- Holds a planetary gearbox in line with a wheel axle and encloses the coupling between them.
- Datum: the gearbox's front face, on the shaft's axis; distances run toward the axle.
- Gearbox: pilot 40 mm across and 3 high; four M5 threads on a 52 mm circle, at 45 degrees to the upright, for cap screws with heads 8.5 across and 5 high.
- Coupling: 54 mm across, from 10 mm on. A set screw at 22.7 is tightened from above with a 3 mm key.
- Axle side: a split clamping collar, bore 74 H8, with its mouth at 36 and 16 mm deep.
- Room: the robot's floor lies 43 mm below the axis.
- Torque to hold: 64 N m at peak.
- Number: 200 a year. Dry, inside a closed body.

Alignment is the point of this part, so it is a plain turned piece. The 40 mm pilot bore and the 74 mm spigot are cut in one chucking and share one axis. 6061-T6 turns quickly and keeps the drive light.

The bore is 62 mm. That clears the coupling by 4 mm all round and just takes the screw heads, whose outer edges lie at radius 30.25. The end wall is 4 mm thick, so the heads finish at 9 mm, 1 mm short of the coupling.

The body is 80 mm across and stays 3 mm off the floor. It meets the collar's mouth with a shoulder, which sets the depth. The spigot goes in 13 of the 16 mm and keeps a 6 mm wall, stiff enough to be clamped.

The torque puts 64/0.026 = 2.5 kN on the four screws together, which their clamping carries by friction. An 8.5 mm hole in the top lets the key reach the set screw.

The part in OpenSCAD (millimetres):

```openscad
// Gearbox bell. The gearbox's front face lies at z = -125; +z runs toward the axle, and +y is up.

$fn = 192;
eps = 0.01;

bearing_b = 12;
clip_t = 1.2;
spigot_play = 0.05;
shaft_spacer_l = 5;
sprocket_l = 28;
shaft_clip_z = -bearing_b - clip_t;
sprocket_z = shaft_clip_z - shaft_spacer_l;
pilot_d = 40;
gearbox_pcd = 52;
gearbox_hole_d = 5.5;
output_collar_l = 10;
coupling_hub_l = 25.4;
coupling_gap = 13;
coupling_z = sprocket_z - sprocket_l - shaft_spacer_l;
gearbox_z = coupling_z - 2 * coupling_hub_l - coupling_gap - output_collar_l;
case_bore = 74;
case_end_z = -89;
bell_d = 80;
bell_bore = 62;
bell_t = 4;
bell_spigot_l = 13;
access_d = 8.5;
access_z = gearbox_z + output_collar_l + coupling_hub_l / 2;

// Four places on a circle, at 45 degrees.
module four(pcd) {
    for (a = [45, 135, 225, 315])
        rotate([0, 0, a]) translate([pcd / 2, 0, 0]) children();
}

// Half section, by r and z: the spigot from its end on, and the bore back to its mouth.
module bell_outline() {
    spigot = (case_bore - spigot_play) / 2;
    bore = bell_bore / 2;
    mouth = case_end_z + bell_spigot_l;
    floor_z = gearbox_z + bell_t;
    polygon([
        [spigot - 1, mouth],
        [spigot, mouth - 1],
        [spigot, case_end_z],
        [bell_d / 2, case_end_z],
        [bell_d / 2, gearbox_z],
        [pilot_d / 2 + 0.5, gearbox_z],
        [pilot_d / 2, gearbox_z + 0.5],
        [pilot_d / 2, floor_z],
        [bore, floor_z],
        [bore, mouth - 0.5],
        [bore + 0.5, mouth]
    ]);
}

difference() {
    rotate_extrude() bell_outline();
    translate([0, 0, gearbox_z - eps])
        four(gearbox_pcd)
            cylinder(d = gearbox_hole_d, h = bell_t + 2 * eps);
    // way in for the coupling's set screw
    translate([0, bell_d / 4, access_z])
        rotate([-90, 0, 0])
            cylinder(d = access_d, h = bell_d / 4 + eps);
}
```
